- Keeps a pocket watch's sprung cover shut, lets it go when the crown is pressed, and returns the crown.
- Datum: case centre; y toward the crown, z up from mid-band.
- It lives in a channel of the case ring: z ±1.6 mm, outer wall at radius 26.5 mm, movement inside radius 21.4 mm. A notch 3.8 mm wide leads up out of the channel at the crown, as far out as y 26.3 mm.
- Cover: lip narrowing from radius 26.92 mm at z 3.0 mm to 26.75 mm at z 3.25 mm. The groove above it is 27.15 mm in radius up to z 3.65 mm and 26.95 mm up to 3.9 mm.
- Stem on the y axis: 2.0 mm neck, 2.96 mm shoulder at y 24.9 mm, moving 0.8 mm inward.
- The bezel's outside, radius 23.3 mm at z 3.0 mm and widening to 23.6 mm at z 3.6 mm, must stay clear.
- A 1 mm pin may be set in the channel as a fulcrum.
- The press should take 3 to 10 N. The shutting cover must latch by itself.
- 10,000 a year.

The channel is long and low, so I use a curved blade on edge: spring steel strip 0.4 mm thick and 3.1 mm high, stamped and bent. It runs over the fulcrum pin, 14.7 mm to the side of the stem, and its tail bears on the channel's outer wall.

The head has a slot of 2.7 × 2.1 mm. The stem's neck passes through, and the shoulder pushes on the metal above and below. A 3 mm wide tab rises through the notch and turns outward over a 1.6 mm radius, four thicknesses, so that the strip doesn't crack. Its tip reaches radius 27.05 mm, 0.3 mm over the lip, and a 45° bevel lets the shutting cover push it back. The bevel starts at y 26.75 mm; even at the tab's corners the lip's lower edge comes down at y 26.88 mm, 0.13 mm outside that.

Sprung in with some preload, it should take about 4 N at rest and 6 N at full push, to be tested. Made to the curve that it has in the case, 24 mm in radius, the blade would have no preload and, at about 1.9 N/mm, take only 1.5 N at full push, half of the 3 N needed. So it is bent to a flatter curve of 35.5 mm, whose head would stand 2.3 mm further out when pin and tail are in place: 1.9 × 2.3 = 4.4 N at rest and 1.9 × 3.1 = 5.9 N at full push. The model shows this free shape, with the head where it sits in the case. For fitting, the blade is pressed toward the channel's wall until the pin goes in. 6 × 14.7 / 0.083 gives about 1,060 MPa, so it must be hard spring steel. Pressed in, it clears the bezel by 0.7 mm.

The model, in CadQuery:

```python
"""Latch spring."""

from math import acos, atan2, cos, degrees, dist, radians, sin
import cadquery as cq


def polar(radius, angle, centre=(0, 0)):
    return centre[0] + radius * cos(radians(angle)), centre[1] + radius * sin(radians(angle))


def heading(a, b):
    return degrees(atan2(b[1] - a[1], b[0] - a[0]))


def meeting(a, from_a, b, from_b):
    """The point at these distances from a and b, left of the line from a to b."""
    spread = acos((from_a**2 + dist(a, b) ** 2 - from_b**2) / (2 * from_a * dist(a, b)))
    return polar(from_a, heading(a, b) + degrees(spread), a)


CENTRE = (0, 0)
CHANNEL_R = 26.5
LATCH = (24.9, 24, 0.4, 32, (1.75, 1.6, 0.55))
FREE_R = 35.5  # the blade's curve as made; sprung into the case, it closes to LATCH's 24 and so has its preload
BLADE_H, BLADE_HEAD, TAB_W, LEAD_IN, TAB_LAND = 3.1, 2.5, 3, 45, 0.1
STEM_SLOT = (2.7, 2.1)


def blade_arc(spring):
    """Centre and tail of a case spring's free blade, as long as it must be to bear on the channel's wall when sprung in."""
    face, radius, thick, _, _ = spring
    sprung = (BLADE_HEAD, face - radius)
    sweep = 90 - heading(sprung, meeting(CENTRE, CHANNEL_R, sprung, radius))
    centre = (BLADE_HEAD, face - FREE_R)
    return centre, polar(FREE_R, 90 - sweep * (radius - thick / 2) / (FREE_R - thick / 2), centre)


def tab(spring):
    """The side view of a case spring's tab."""
    face, _, thick, _, (knee, bend, leg) = spring
    under, upper = ((face + bend, knee + radius) for radius in (bend, bend + thick))
    return (
        cq.Workplane("YZ")
        .moveTo(*polar(leg, 0, under))
        .lineTo(*polar(leg, 0, upper))
        .lineTo(*upper)
        .radiusArc((face - thick, knee), -bend - thick)
        .lineTo(face - thick, 0)
        .lineTo(face, 0)
        .lineTo(face, knee)
        .radiusArc(under, bend)
        .close()
    )


def case_spring(spring):
    """A curved blade on edge, with a tab that rises through the ring, turns outward and ends in a bevel."""
    face, _, thick, _, (knee, bend, leg) = spring
    centre, tail = blade_arc(spring)
    blade = (
        cq.Workplane("XY")
        .moveTo(-BLADE_HEAD, face - thick)
        .lineTo(-BLADE_HEAD, face)
        .lineTo(BLADE_HEAD, face)
        .radiusArc(tail, FREE_R)
        .lineTo(*polar(FREE_R - thick, heading(centre, tail), centre))
        .radiusArc((BLADE_HEAD, face - thick), thick - FREE_R)
        .close()
        .extrude(BLADE_H / 2, both=True)
    )
    tip = (face + bend + leg, knee + bend + TAB_LAND)
    bevel = (
        cq.Workplane("YZ")
        .polyline([tip, polar(1, 90, tip), polar(1, 180 - LEAD_IN, tip)])
        .close()
        .extrude(TAB_W, both=True)
    )
    return blade.union(tab(spring).extrude(TAB_W / 2, both=True)).cut(bevel)


# the stem's neck passes here
stem_slot = cq.Workplane("XZ").slot2D(*STEM_SLOT).extrude(-CHANNEL_R)

result = case_spring(LATCH).cut(stem_slot)
```
